Right half of the housing of a one-hand band tensioner, 2,000 a year, greased inside. Datum: the guide plate's #6-32 screw; x forward along the grip, y towards its back, z out from the parting. In mm, it takes:

- steel head to z 6.4, #6-32 cap screws at (37.6,4.4), (35.9,−8.8)
- pivot plate, 3.5 thick from z 6.6, loaded with 1.9 kN, inside corners (14.5,3.9), (28.8,2.4), (28.3,−12.6), (21.5,−18.3), (1.6,−18.0), (−3.4,−10.1), screws (19.4,−3.8), (4.9,−11.7)
- guide plate, 12.7 wide, x −43.1 to 3.4, outer face z 6.9
- 13 spring on the x axis, its nut 15.2 wide between x −109 and −91.3
- 13 thrust bearing against x −116.5, its 7 shaft leaving astern
- 3.2 locating pin at (−28,23), ending at z 6.85, with two springs hooked on it up to z 3.6
- joining screw (−82.7,11.1)

Ahead of x −30, levers sweep up to z 6.2. Behind it, one lever's tail swings back to x −37.4, up to z 4.1, from y −6.6, where the shell stops it, to y 9. Stay within z 15. The tool hangs from a 2.5 cord.

Many pockets, all open towards the parting, suit a die casting in aluminium A380. The die opens along z, with 2° of draft outside and 4° inside. Screw holes are drilled afterwards, and the casting is painted. The bearing's face at x −116.5 must stand square to the shaft and is drawn without draft, so it is cast with the 4° of the wall around it, up to 0.5 mm proud, and milled square before painting.

Beside the levers, the side wall runs from z 6.4 to 9.3, which is 2.9 mm. Over the channel it starts at z 6.9 and is 2.4 mm, or 1.5 mm under the 0.9 mm deep grooves. The pivot plate reaches z 10.1, so only there does a six-sided boss rise to z 13. The grip stays slim and the whole is inside z 15. The plate has play in its pocket, so its 1.9 kN passes into the boss through the two countersunk screws that clamp it.

Half-round seats at the butt take the bearing and its shaft. The channel widens to 16.4 mm where the nut travels, and its flat sides keep the nut from turning. The locating pin enters a tapered hole in its own post, wide at the mouth so that the shells find each other. Two cored pockets on either side of the joining screw keep the thick back of the grip from being solid.

An eye at the butt takes the cord. Six slanting grooves and a shallow label recess finish the outside.

The part in CadQuery (millimetres):

```python
"""Right shell."""

from math import atan2, cos, degrees, radians, sin, tan
import cadquery as cq

NOSE_ANGLE = 50


def turned(point, angle, origin=(0, 0)):
    """A corner (x, y) or (x, y, radius), turned by angle and measured from origin."""
    c, s = cos(radians(angle)), sin(radians(angle))
    return (origin[0] + point[0] * c - point[1] * s, origin[1] + point[0] * s + point[1] * c, *point[2:])


def in_grip(point):
    return turned(point, -NOSE_ANGLE)


PIN_S = 3.175
SCREW_HOLE = 3.7
SINK_D, SINK_ANGLE, GRIP_SINK_D = 6.6, 82, 8
ROD_PITCH = 25.4 / 24
INSIDE, SIDE, BOSS_TOP, CHANNEL_FLOOR = 6.4, 9.3, 13, 6.9
DRAFT_OUT, DRAFT_IN = 2, 4
BUTT, BUTT_WALL, GRIP_FRONT, TOP = -120.5, -116.5, -12.2, 40.7
THROAT, CHIN, CHEEK = (-21, GRIP_FRONT), (28, -33.6), (44.8, -18.6)
BROW, CROWN = in_grip((21.9, TOP)), in_grip((9.8, TOP))
SHELL = [(BUTT, GRIP_FRONT), THROAT, CHIN, CHEEK, in_grip((21.9, 38.7)), BROW, CROWN,
         (-40.8, 33.5, 9), (-36, 6.9, 4), (-81, 27.4, 80), (BUTT, 9.1)]
BACK_ROUND, FRONT_ROUND, BUTT_ROUND = 4, 2.5, 1.2
EYE = [(BUTT + 0.4, -11), (BUTT + 0.4, -19.2, 0.8), (-115.5, -19.2, 1.5), (-110.5, -12.6, 8), (-103, -11)]
EYE_HOLE = [(-118.4, -13.2, 0.8), (-118.4, -17.4, 0.8), (-116.2, -17.4, 0.8), (-113, -13.2, 0.8)]
EYE_HALF = 2.5
GROOVES, GROOVE_FIRST, GROOVE_PITCH, GROOVE_SLANT, GROOVE_R, GROOVE_DEPTH = 6, -50.3, 10.85, 25, 1.8, 0.9
LABEL_AT, LABEL_SIZE, LABEL_SLANT, LABEL_DEPTH = (2.7, 14.6), (59.5, 7.4), -9.5, 0.6
GRIP_SCREW = (-82.7, 11.1)
ROOM = [(60, -45), (60, 21.7), in_grip((21.9, 37.7, 1.2)), (35.8, 15.9, 2), (-36.8, 29.7, 6), (-33.6, 11.2, 2), (-39.5, 6), (-30, 0),
        (-30, -9.4, 1.2), (-20.5, -9.4, 2), (-10.5, -12.4, 1), (-10.5, -14.85, 1), (-20, -15.55), (-20, -45)]
GRIP_CORES = [[(-56, 9.2, 1.2), (-78.8, 9.2, 1.5), (-78.8, 16.4, 1.5), (-67, 15.4, 20), (-56, 12.4, 1.2)],
              [(-86.6, 9.6, 1.5), (-103, 10.4, 1.2), (-103, 13.2, 1.2), (-96, 15.2, 20), (-86.6, 16.2, 1.5)]]
CHANNEL_HALF, BLOCK_ROOM_HALF = 6.9, 8.2
POST, POST_D, POST_Z, POST_FLOOR = (-28, 23), 6.4, 4.4, 7.3  # bosses for the dowel that anchors two springs and lines up the shells
BOSS = [(6.3, 13.6, 4), (16.7, 23.6, 5), (27.8, 13.6, 3), (27.8, 4.7, 3), (14.8, -10.3, 3), (5.6, -9.1, 2)]
BOSS_FOOT = 2
PLATE_Z = 6.6
PLATE_T = 3.5
BOSS_SCREWS = [(15.4, 12.4), (12.1, -3.8)]
HEAD_SCREWS = [(20.8, 31.6), (29.8, 21.8)]
GUIDE_END = -43.1
BEARING_D, BEARING_BORE, BEARING_T = 13, 7, 4.5
FLANGE_T = 3
CAP_X = BUTT_WALL + BEARING_T + FLANGE_T
BLOCK_SIZE = (13, 15.2, 5)
TURNS = 12
ADJUST = TURNS * ROD_PITCH


def outline(corners, z=0, grow=0):
    """A wire through corners (x, y), or (x, y, radius) where they are rounded, grown outward."""
    points = [cq.Vector(*corner[:2]) for corner in corners]
    following = points[1:] + points[:1]
    side = 1 if sum(a.cross(b).z for a, b in zip(points, following)) > 0 else -1
    bends = []
    for i, (x, y, *radius) in enumerate(corners):
        before = (points[i] - points[i - 1]).normalized()
        after = (following[i] - points[i]).normalized()
        half = before.getAngle(after) / 2
        convex = 1 if before.cross(after).z * side > 0 else -1
        inward = (after - before).normalized()
        corner = points[i] - inward * (convex * grow / cos(half))
        r = radius[0] + convex * grow if radius else 0
        reach = r * tan(half)
        bends.append((corner - before * reach, corner + inward * (r / cos(half) - r), corner + after * reach, r))
    first = bends[0][2]
    wire = cq.Workplane("XY", origin=(0, 0, z)).moveTo(first.x, first.y)
    for start, middle, end, r in bends[1:] + bends[:1]:
        wire = wire.lineTo(start.x, start.y)
        if r:
            wire = wire.threePointArc((middle.x, middle.y), (end.x, end.y))
    return wire.close().val()


def prism(corners, z0, z1, taper=0, edge=0, grow=0):
    """The outline from z0 to z1, with draft and a rounded top edge."""
    shrink = abs(z1 - z0) * tan(radians(taper))
    part = cq.Workplane(obj=cq.Solid.makeLoft([outline(corners, z0, grow), outline(corners, z1, grow - shrink)], True))
    if edge:
        part = part.faces(">Z").edges().fillet(edge)
    return part


def bevel(a, b, width, top, low):
    """What a long chamfer takes from the edge a to b; the metal lies to its left."""
    run = cq.Vector(*b[:2]) - cq.Vector(*a[:2])
    along = run.normalized()
    plane = cq.Plane(origin=cq.Vector(*a[:2]) - along * 8, xDir=(-along.y, along.x, 0), normal=along)
    return (
        cq.Workplane(plane)
        .polyline([(2 * width, 2 * top - low), (-width, 2 * top - low), (-width, 2 * low - top)])
        .close()
        .extrude(run.Length + 16)
    )


def rectangle(x0, x1, y0, y1, radius=None):
    return [(x, y, radius) if radius else (x, y) for x, y in ((x0, y0), (x1, y0), (x1, y1), (x0, y1))]


def shell_room():
    """All that is hollow in a shell."""
    lean = CHANNEL_FLOOR * tan(radians(DRAFT_IN))
    block_stop = CAP_X + ADJUST + BLOCK_SIZE[2] + lean
    channel = [(BUTT_WALL, -BLOCK_ROOM_HALF), (block_stop, -BLOCK_ROOM_HALF), (block_stop, -CHANNEL_HALF), (4.4, -CHANNEL_HALF),
               (4.4, CHANNEL_HALF), (block_stop, CHANNEL_HALF), (block_stop, BLOCK_ROOM_HALF), (BUTT_WALL, BLOCK_ROOM_HALF)]
    room = (
        prism(ROOM, 0, INSIDE, DRAFT_IN, 0.5)
        .cut(cq.Workplane(obj=cq.Solid.makeCone(POST_D / 2, POST_D / 2 + 0.4, INSIDE - POST_Z, cq.Vector(*POST, POST_Z))))
        .union(prism(channel, 0, CHANNEL_FLOOR, DRAFT_IN, 0.5))
        .union(prism(rectangle(GUIDE_END - 1, 4.4, -CHANNEL_HALF, CHANNEL_HALF), 0, CHANNEL_FLOOR, DRAFT_IN))
    )
    for core in GRIP_CORES:
        room = room.union(prism(core, 0, 5.8, DRAFT_IN, 0.6))
    boss = [in_grip(corner) for corner in BOSS]
    return (
        room
        .union(prism(boss, INSIDE - 0.1, PLATE_Z + PLATE_T, DRAFT_IN, 0.5, grow=0.4))
        .union(cq.Workplane("YZ", origin=(BUTT - 5, 0, 0)).circle(BEARING_BORE / 2 + 0.1).extrude(10))
        .union(cq.Workplane("YZ", origin=(BUTT_WALL, 0, 0)).circle(BEARING_D / 2 + 0.1).extrude(2))
    )


def shell_blank():
    """What both shells have in common, lying as the right one."""
    shell = prism(SHELL, 0, SIDE, DRAFT_OUT)
    shell = (
        shell.faces(">Z").edges()
        .filter(lambda e: e.Center().y > 5 and BUTT + 2 < e.Center().x < 30)
        .fillet(BACK_ROUND)
    )
    shell = shell.edges(cq.selectors.NearestToPointSelector((-70, GRIP_FRONT, SIDE))).fillet(FRONT_ROUND)
    shell = shell.faces("<X").edges().filter(lambda e: e.Center().z > 0.1).fillet(BUTT_ROUND)
    shell = (
        shell
        .cut(bevel(CHIN, CHEEK, 2.5, SIDE, 7.5))
        .cut(bevel(CHEEK, SHELL[4], 3.8, SIDE, 7.5))
        .cut(bevel(BROW, CROWN, 5.2, SIDE, 6.3))
    )
    boss = [in_grip(corner) for corner in BOSS]
    shell = (
        shell
        .union(prism(boss, SIDE, BOSS_TOP, degrees(atan2(BOSS_FOOT, BOSS_TOP - SIDE)), grow=BOSS_FOOT))
        .union(prism(EYE, 0, EYE_HALF, DRAFT_OUT))
        .cut(prism(EYE_HOLE, EYE_HALF, 0, DRAFT_IN))
    )
    slant = radians(GROOVE_SLANT)
    for i in range(GROOVES):
        at = (GROOVE_FIRST - i * GROOVE_PITCH, 0, SIDE + GROOVE_R - GROOVE_DEPTH)
        plane = cq.Plane(origin=at, xDir=(0, 0, 1), normal=(sin(slant), -cos(slant), 0))
        shell = shell.cut(cq.Workplane(plane).circle(GROOVE_R).extrude(23, both=True))
    return shell.cut(shell_room())


def anchor_seat():
    """The right shell's cored hole for the anchor pin."""
    return cq.Workplane(
        obj=cq.Solid.makeCone(PIN_S / 2 + 0.2, PIN_S / 2 + 0.02, POST_FLOOR - POST_Z, cq.Vector(*POST, POST_Z))
    )


def right_casting():
    length, height = LABEL_SIZE
    label = [turned(corner, LABEL_SLANT, LABEL_AT)
             for corner in rectangle(-length / 2, length / 2, -height / 2, height / 2, 2.2)]
    return shell_blank().cut(anchor_seat()).cut(prism(label, SIDE, SIDE - LABEL_DEPTH, 15))


boss_face = cq.Workplane("XY", origin=(0, 0, BOSS_TOP))
side_face = cq.Workplane("XY", origin=(0, 0, SIDE))

shell = right_casting()
shell = (
    shell.copyWorkplane(boss_face)
    .pushPoints([in_grip(point) for point in BOSS_SCREWS])
    .cskHole(SCREW_HOLE, SINK_D, SINK_ANGLE)
)
shell = (
    shell.copyWorkplane(boss_face)
    .pushPoints([in_grip(point) for point in HEAD_SCREWS])
    .hole(SCREW_HOLE)
)
shell = shell.copyWorkplane(side_face).pushPoints([(0, 0)]).cskHole(SCREW_HOLE, SINK_D, SINK_ANGLE)
shell = shell.copyWorkplane(side_face).pushPoints([GRIP_SCREW]).cskHole(SCREW_HOLE, GRIP_SINK_D, SINK_ANGLE)

result = shell
```
